The upper board of a media sideboard carries a television in the middle and a lamp at each end, 45 kg in all. Positions are from the middle of its front edge. It rests on two ends, 44 thick and 450 deep, whose inner faces are 847 to each side, and on a 22 divider in the centre. From the middle of each one's thickness four 8 mm dowels stand up 16, at 65, 161, 289 and 385 back. Shut doors hang 2.5 below its covering and must stay free. Two door stops are screwed underneath, 422.6 to each side and 28.5 back, with screws 14 either side of those points. A 6 mm back panel ends flush with the rear edge and rises 15.5 past the underside. Its six 3 x 25 screws enter the board 8 above the underside, 150, 450 and 750 to each side. Cloth 0.5 thick wraps the outside, and the ends of the board stay in view. The cabinet may weigh no more than four people can carry. Quantity: 200 a year.

Veneered MDF lies flat under cloth and is cheap. At 25 thick and 2,800 N/mm², with half the load on the middle of each bay, it sags about 0.8 mm at first. But MDF creeps: under a load that stays for years the sag grows to about 3.25 times that, 2.6 mm, which uses up the 2.5 gap, and the doors can rub. All 45 kg on one bay would use up that gap at once; more thickness would cure it but adds weight. So the board is birch plywood, 25 thick with its veneer and with the face grain lengthwise. At 7,000 N/mm² that sags about 0.3 mm at first and 0.6 after years. With all 45 kg on one bay it sags about 1.1 and 1.9, so the doors stay free.

The board is 1782 by 450 and is routed with its inner face up. Twelve dowel holes, 17 deep, leave 8 of wood above. The rebate for the back is 6 wide and 16 deep and stops 22 short of each end, so it can't be seen from the side. Its round ends are what the cutter leaves. The pilots for the stops go 18 deep. The outer arrises are eased to 0.5 for the cloth.

The model, in CadQuery:

```python
"""Top, drawn inner face up; the origin is the middle of that face, 225 behind the front edge."""

import cadquery as cq

CLOTH = 0.5  # thickness, and the radius to which the wood is sanded under a fold
DEPTH = 450
CASE_W = 1782
BOARD = 25  # birch plywood with its veneer, face grain lengthwise
END_T = 44
BACK_T = 6
REBATE = 16
STOP_T = 8
STOP_W = 20
DOOR_W = 419
DOOR_T = 18
DOWEL_D = 8
DOWEL_IN_BOARD = 16
GLUE_ROOM = 1
BACK_SCREW = (3, 25)
PILOT = {3: 2, 3.5: 2.5, 4: 2.8}
CASE_DOWELS = (-160, -64, 64, 160)
STOP_SCREWS = (-14, 14)
BACK_SCREW_IN = 8
BACK_SCREW_X = (-750, -450, -150, 150, 450, 750)
FRONT, REAR = -DEPTH / 2, DEPTH / 2
BACK_Y, DOOR_Y = REAR - BACK_T, FRONT + DOOR_T
STOP_Y = DOOR_Y + CLOTH + STOP_W / 2
INNER_W = CASE_W - 2 * END_T
GAP = (INNER_W - 2 * CLOTH - 4 * (DOOR_W + 2 * CLOTH)) / 5
PAIR_X = DOOR_W + 2 * CLOTH + GAP  # where two doors meet
SIDES = (-1, 1)


def holes(face, points, d, depth):
    """Drills for holes that go into the face at the points."""
    return face.pushPoints(points).circle(d / 2).extrude(-depth)


def pilots(face, points, screw, through):
    d, length = screw
    return holes(face, points, PILOT[d], length - through + 1)


def deck():
    """The board without the pilots for the stops; the inner face lies on z = 0."""
    board = (
        cq.Workplane("XY", origin=(0, 0, -BOARD))
        .box(CASE_W, DEPTH, BOARD, centered=(True, True, False))
        .edges("(not >Z) or <Y")
        .fillet(CLOTH)
    )
    rebate = (  # stopped rebate for the back
        cq.Workplane("XY", origin=(0, REAR, 0))
        .slot2D(INNER_W + 2 * REBATE + 2 * BACK_T, 2 * BACK_T)
        .extrude(-REBATE)
    )
    seats = [(s * (INNER_W + END_T) / 2, y) for s in (-1, 0, 1) for y in CASE_DOWELS]
    back = cq.Workplane("ZX", origin=(0, BACK_Y, 0))
    back_screws = [(-BACK_SCREW_IN, x) for x in BACK_SCREW_X]
    return (
        board.cut(rebate)
        .cut(holes(cq.Workplane("XY"), seats, DOWEL_D, DOWEL_IN_BOARD + GLUE_ROOM))
        .cut(pilots(back, back_screws, BACK_SCREW, BACK_T))
    )


stop_screws = [(s * PAIR_X + x, STOP_Y) for s in SIDES for x in STOP_SCREWS]
top = deck().cut(pilots(cq.Workplane("XY"), stop_screws, BACK_SCREW, STOP_T))

result = top
```
